- The last bending link of a surgical robot arm; it also houses the flange's motor. Sizes in mm.
- Datum: bend axis z, with x toward the tool.
- Fork: ears 59 apart, floor 68 behind the axis; bends ±120°.
- Bend reducer: 38 output disc with its face at z 22, eight M3 threads on a 26 circle from 22.5°. Its fixed 46 body starts at z 24.
- Far side: bearing 25 x 37 x 7 at z −28 to −21, outer ring turning with the wrist; behind it a wire guide of 34.8 ends at z −18.5.
- Flange motor: seats at x 43 with a 39 pilot, 38 body back to x 21, 28 tail, slip ring to x −19, wires behind. Six M3 on a 47.5 circle.
- Load: 7 kg at x 80; peak torque 37 N m about z.
- 60 a year.

Two bores cross here, one for the bend joint and one for the flange's motor, and each needs true seats. Milling from a 6061-T6 block reaches them all: from both sides, then from the nose.

The body is 56 mm wide, which leaves 1.5 mm to each ear. Its back is a 36 mm radius about the bend axis, so it keeps 32 mm from the fork's floor up to about 100° of bend. Beyond that the nose's rim comes nearer: at 120° it is 68 − (43 x cos 60° + 27.5 x sin 60°) = 23 mm away, which still clears.

The reducer's output centres in a 38 mm recess, 1.5 mm deep. Its eight screws go in from the far side through a 34 mm bore and bear on a 4 mm floor. At peak each passes 37 / (8 x 0.013) = 356 N. The bearing seat opposite is 0.01 mm tight, because that ring turns with the wrist.

At the nose, a 55 mm boss holds the motor's 39 mm seat. A 30 mm bore runs on to x −26 for tail, slip ring and wires.

The model, in CadQuery:

```python
"""Wrist."""

import math
import cadquery as cq


def polar(radius, angle, about=(0, 0)):
    return about[0] + radius * math.cos(math.radians(angle)), about[1] + radius * math.sin(math.radians(angle))


LEAD_IN = 0.5  # chamfer on seats and spigots
LIGHT_PRESS = 0.01
CLEAR = {2.5: 2.9, 3: 3.4, 4: 4.5, 5: 5.5, 6: 6.6, 8: 9, 10: 11, 12: 13.5}
WRIST_HALF = 28
WRIST_R = 36
FLAT = {
    17: dict(d=62, length=26.5, nose=12, output=38, shaft=6, grip=8, ring=(3, 54, 8), out=(3, 26, 8)),
    14: dict(d=55, length=25, nose=2, output=36, shaft=9, grip=11, ring=(3, 47.5, 6), out=(3, 14, 6)),
}
LINER = {"J5": (19, 16, -55, -18.5)}  # outside, bore and both ends along the axis
J5_LINER_SEAT = 35
WRIST_NOSE = 43
J5_FACE = 22


def along_x(x):
    return cq.Workplane("YZ", origin=(x, 0, 0))


def along_z(z):
    return cq.Workplane("XY", origin=(0, 0, z))


bend, twist = FLAT[17], FLAT[14]

# round back, with straight flanks tangent to it and to the small front corners
corner_x, corner_y, corner_r = 31.5, 28.2, 0.5
low, high = (corner_x, -corner_y), (corner_x, corner_y)
tangent = math.degrees(
    math.atan2(corner_y, corner_x) + math.acos((WRIST_R - corner_r) / math.hypot(corner_x, corner_y))
)
wrist = (
    along_z(-WRIST_HALF)
    .moveTo(*polar(WRIST_R, tangent))
    .threePointArc((-WRIST_R, 0), polar(WRIST_R, -tangent))
    .lineTo(*polar(corner_r, -tangent, low))
    .threePointArc(polar(corner_r, -tangent / 2, low), polar(corner_r, 0, low))
    .lineTo(*polar(corner_r, 0, high))
    .threePointArc(polar(corner_r, tangent / 2, high), polar(corner_r, tangent, high))
    .close()
    .extrude(2 * WRIST_HALF)
)
wrist = wrist.union(along_x(30).circle(twist["d"] / 2).extrude(WRIST_NOSE - 30))

# J6 motor
wrist = wrist.cut(along_x(19).circle(39 / 2).extrude(WRIST_NOSE - 19))
wrist = wrist.faces(">X").edges(cq.selectors.RadiusNthSelector(0)).chamfer(LEAD_IN)
wrist = wrist.cut(along_x(-26).circle(30 / 2).extrude(19 + 26))
screw, pitch_circle, count = twist["ring"]
wrist = wrist.cut(
    along_x(WRIST_NOSE).polarArray(pitch_circle / 2, 0, 360, count).circle(screw / 2).extrude(-9)
)

# J5 reducer
wrist = wrist.cut(along_z(J5_FACE + 1.5).circle(48 / 2).extrude(WRIST_HALF - J5_FACE - 1.5))
wrist = wrist.cut(along_z(J5_FACE).circle(bend["output"] / 2).extrude(WRIST_HALF - J5_FACE))
screw, pitch_circle, count = bend["out"]
wrist = wrist.cut(
    along_z(0).polarArray(pitch_circle / 2, 22.5, 360, count).circle(CLEAR[screw] / 2).extrude(J5_FACE)
)

# bearing 6805
wrist = wrist.cut(along_z(-WRIST_HALF).circle((37 - LIGHT_PRESS) / 2).extrude(7))
wrist = (
    wrist.faces("<Z")
    .edges(cq.selectors.NearestToPointSelector((0, 0, -WRIST_HALF)))
    .chamfer(LEAD_IN)
)
wrist = wrist.cut(along_z(-WRIST_HALF).circle(J5_LINER_SEAT / 2).extrude(LINER["J5"][3] + WRIST_HALF))
wrist = wrist.cut(along_z(-WRIST_HALF).circle(34 / 2).extrude(J5_FACE - 4 + WRIST_HALF))

result = wrist
```
